A slide needs a small blade that trips two slotted limit switches as it passes.

- The blade's carrier is a block with an upright recess 7 mm wide and 1.5 mm deep. Datum: recess floor, y = 0, outward positive; z = 0 at the block's underside.
- An M3 thread, 6 mm deep, opens in the recess floor at z = 18.5. The recess is 37 mm high.
- Below z = 0 a carriage stands out to y = 1.5.
- The switch slots are 3 mm wide, centred on y = 7.5. The blade must reach down to z = −13 but stay above −16.
- The switching edges are to be about 7 mm apart along the travel.
- Someone may push the blade toward the block with 100 N at z = −10.5.
- 300 a year, used in clean, dry air.

The hand's push decides the material. A 2 mm blade keeps 0.5 mm of air on each side in the slot, and the arm that carries it outward is also 2 mm thick and 6.9 mm wide. With a 12 mm lever the arm sees 100 × 12 / (6.9 × 2² / 6) = 260 MPa. 6061-T6 yields at about 275 MPa, so I use 7075-T6, at about 500 MPa.

The upper part is 3 mm thick and fits the recess with 0.1 mm of play, so one countersunk M3 screw holds it without letting it turn. The arm leaves at z = 0.5, just above the carriage, and runs out to y = 8.5. There the blade drops to z = −13.5.

The flag is milled from solid, because a bend this tight could crack 7075. A bull-nose cutter leaves 1.5 mm radii in both inside corners, where the stress gathers. It is tumbled and anodised.

The model, in OpenSCAD:

```openscad
// Flag. y = 0 and z = 0 lie as in the brief, but outward is -Y here.

$fn = 96;

CLEAR = 3.4;  // M3
RECESS_PLAY = 0.1;
FLAG_W = 7;
FLAG_T = 3;
FLAG_TOP = 33;
FLAG_SCREW_Z = 18.5;
// the blade runs 6.5 to 8.5 out from the recess floor, in the middle of the switches' slots
CRANK_Z = 0.5;
CRANK_OUT = 8.5;
CRANK_R = 1.5;
BLADE_T = 2;
BLADE_BOTTOM = -13.5;
FLAG_SINK = 6;
eps = 0.01;

FLAG_OUTLINE = [  // (y, z)
    [0, CRANK_Z],
    [0, FLAG_TOP],
    [-FLAG_T, FLAG_TOP],
    [-FLAG_T, CRANK_Z + BLADE_T],
    [-CRANK_OUT, CRANK_Z + BLADE_T],
    [-CRANK_OUT, BLADE_BOTTOM],
    [BLADE_T - CRANK_OUT, BLADE_BOTTOM],
    [BLADE_T - CRANK_OUT, CRANK_Z],
];

// The outline with its two inner corners rounded.
module side() {
    offset(r = -CRANK_R)
        offset(delta = CRANK_R)
            polygon(FLAG_OUTLINE);
}

// A screw hole down along +Z, with a 90 degree countersink at z = 0.
module countersunk_hole(d, sink_d, depth) {
    translate([0, 0, -eps]) {
        cylinder(d = d, h = depth + 2 * eps);
        cylinder(r1 = sink_d / 2 + eps, r2 = 0, h = sink_d / 2 + eps);
    }
}

module flag() {
    difference() {
        rotate([90, 0, 90])
            linear_extrude(height = FLAG_W - RECESS_PLAY, center = true)
                side();
        translate([0, -FLAG_T, FLAG_SCREW_Z])
            rotate([-90, 0, 0])
                countersunk_hole(CLEAR, FLAG_SINK, FLAG_T);
    }
}

flag();
```
